- Carries a ball basin above a feeder and lets 40 mm balls fall through in single file, in a 43 mm way.
- Datum: floor of the lower socket, z = 0, on the neck's axis; angles from forward.
- Lower socket: 51.15 mm at its floor, widening upward, 30 deep. M3 screws enter at 150° and 210°, z = 7.
- A cover plate with a 51 mm hole surrounds the neck at z = 46 to 49.
- Basin spout: rests at z = 71. Its socket tapers from 49.9 to 49.5 mm over 20 mm. Three M3 screws enter at 0°, 120° and 240°, z = 81.
- Load: full basin, about 10 N, centred 15 mm forward.
- In plain view, indoors; 2,000 a year.

A 43 mm way inside a 51 mm hole leaves room for a wall of about 4 mm. That is a plain tube, so I turn it from extruded 6063, 50.8 mm outside and 43 mm inside. Aluminium looks right unpainted, and its wall holds threads without inserts or nuts in the balls' way.

The top 20 mm is turned down to 49.2 mm. This makes a spigot that clears the spout's narrow end by 0.3 mm, and a shoulder at z = 71 that carries the basin, so the screws only locate it. The spigot's wall is still 3.1 mm, about six turns of M3 thread.

Both outer ends have 0.5 mm chamfers to lead into their sockets. The five radial holes are tapped in a jig. At 10 N the wall is set by threads and handling, not by stress.

CAD program (build123d, mm):

```python
"""Drop neck. Its axis is z; the floor of the lower socket, z = 0 in the brief, lies at z = 317 here."""

import math
from build123d import *

BORE = 43
TUBE_D = 50.8
CAB_TOP = 317
SEAT_SCREWS = [150, 210]
SEAT_SCREW_H = 7
SPOUT_Z0 = 388
SPIGOT_D = 49.2
SPIGOT_TOP = 408
SPOUT_SCREW_Z = 398
SPOUT_SCREWS = [0, 120, 240]


def polar(radius, angle, centre=(0, 0)):
    return (centre[0] + radius * math.cos(math.radians(angle)), centre[1] + radius * math.sin(math.radians(angle)))


def hole(at, along, d, depth, tap=False):
    """A hole that is drilled in a jig; a tapped one has its thread's diameter."""
    return {"at": tuple(at), "along": tuple(along), "d": d, "depth": depth, "tap": tap}


def radial(radius, angle, z, d, depth, centre=(0, 0), tap=False):
    return hole((*polar(radius, angle, centre), z), (*polar(-1, angle), 0), d, depth, tap)


def drill(holes):
    if holes:
        add([Solid.make_cylinder(h["d"] / 2, h["depth"], Plane(h["at"], z_dir=h["along"])) for h in holes], mode=Mode.SUBTRACT)


def turned(profile, mode=Mode.ADD):
    """A body of revolution about z through (radius, z) points."""
    with BuildSketch(Plane.XZ) as section:
        Polygon(*profile, align=None)
    revolve(section.sketch, Axis.Z, mode=mode)


def seat_holes(radius, d, depth, tap=False):
    return [radial(radius, a, CAB_TOP + SEAT_SCREW_H, d, depth, tap=tap) for a in SEAT_SCREWS]


def spout_holes(radius, d, depth, centre=(0, 0), tap=False):
    return [radial(radius, a, SPOUT_SCREW_Z, d, depth, centre, tap) for a in SPOUT_SCREWS]


SPIGOT_HOLES, NECK_FOOT_HOLES = spout_holes(SPIGOT_D / 2, 3, 4, tap=True), seat_holes(TUBE_D / 2, 3, 5, tap=True)
NECK_HOLES = SPIGOT_HOLES + NECK_FOOT_HOLES

with BuildPart() as neck:
    turned([(BORE / 2, CAB_TOP), (TUBE_D / 2 - 0.5, CAB_TOP), (TUBE_D / 2, CAB_TOP + 0.5), (TUBE_D / 2, SPOUT_Z0), (SPIGOT_D / 2, SPOUT_Z0), (SPIGOT_D / 2, SPIGOT_TOP - 0.5),
            (SPIGOT_D / 2 - 0.5, SPIGOT_TOP), (BORE / 2, SPIGOT_TOP)])
    drill(NECK_HOLES)

result = neck.part
```
